In a pole-mounted breaker, a shaft through the box's left end wall carries a crank pin that bars the disconnector's linkage while the breaker is closed. This part carries that shaft. Distances are from the wall's outer face.

- Wall: 4 mm steel, hole 28.2 mm.
- Shaft: 16 mm, turning up to 76° in two bronze bushes, each 20 mm outside and 16 mm long.
- Outside, the shaft's crank disc, 47 mm across, lies 7 to 13 mm out.
- Inside, a second disc on the shaft starts 78.9 mm in. A 5 mm bracket with a 28.2 mm bore sits on this part, 73 to 78 mm in.
- A lineman forcing the barred handle loads the pin with 4.3 kN, square to the shaft and 24 mm out.
- Driving rain and frost; the box is IP54.
- 600 needed each year.

The 4.3 kN acts outside the wall, so the distance between the bushes decides how hard they are loaded. One long boss holds a bush at each end of an 85 mm bore, with their middles 69 mm apart. The load is 25.5 mm beyond the outer one, which takes 4.3 × 94.5 / 69 = 5.9 kN; the inner takes 1.6 kN. Bushes side by side would take 11.2 and 6.9 kN.

The barrel is 28 mm across. At the wall's outer face it sees 1.6 kN × 70 mm = 112 N m, or 70 MPa, which S235 carries easily.

A 56 mm flange seats on the wall for the weld. Its face is hollowed 49 mm wide and 6.5 mm deep round the crank disc, with 1 mm clear at the rim, so spray has no straight way to the shaft.

The part is turned from bar, and the bore is reamed after welding to bring both seats into line. The space between the bushes holds grease.

The model, in FreeCAD:

```python
"""Interlock boss. It takes a bronze bush at each end, with grease between them; its outer end is a cup round the interlock disc; z = 0 is the end plate's outer face."""

import FreeCAD as App
import Part
from FreeCAD import Vector

EDGE = 0.5
BOX_L = 990
END = BOX_L / 2
LOCK_BUSH = (20, 16)
POLE_PITCH = 380
POLES = (-POLE_PITCH, 0, POLE_PITCH)
HEAD_FLAT = 12
LOCK_RING = (56, 13)
LOCK_DISC = (47, 6)
LOCK_BOSS_D = 28
LINK_SHOULDER = 4.6
INNER_DISC_T = 10
INNER_LINK_X = POLES[0] - HEAD_FLAT - LINK_SHOULDER / 2
LOOSE_T = 6
LOOSE_SPACER = (9, 6.2, 2.5)
LOOSE_X = INNER_LINK_X - LINK_SHOULDER / 2 - LOOSE_SPACER[2] - LOOSE_T
LOCK_INNER_X = LOOSE_X - 1 - INNER_DISC_T


def cylinder(d, bottom, top):
    return Part.makeCylinder(d / 2, top - bottom, Vector(0, 0, bottom))


def near(a, b):
    return abs(a - b) < 1e-4


start = -END - LOCK_INNER_X + 0.5
ring_d, ring_top = LOCK_RING

boss = cylinder(LOCK_BOSS_D, start, 0).fuse(cylinder(ring_d, 0, ring_top))
boss = boss.cut(cylinder(LOCK_BUSH[0], start - 1, ring_top + 1))
boss = boss.cut(cylinder(LOCK_DISC[0] + 2, ring_top - LOCK_DISC[1] - 0.5, ring_top + 1))
boss = boss.removeSplitter()

# Both ends of the bore, the inner end's rim and the ring's outer rim
circles = [e for e in boss.Edges if isinstance(e.Curve, Part.Circle)]
eased = [
    e for e in circles
    if near(e.Curve.Radius, LOCK_BUSH[0] / 2)
    or near(e.Curve.Center.z, start)
    or (near(e.Curve.Radius, ring_d / 2) and near(e.Curve.Center.z, ring_top))
]
boss = boss.makeChamfer(EDGE, eased)

result = boss
Part.show(result)
```
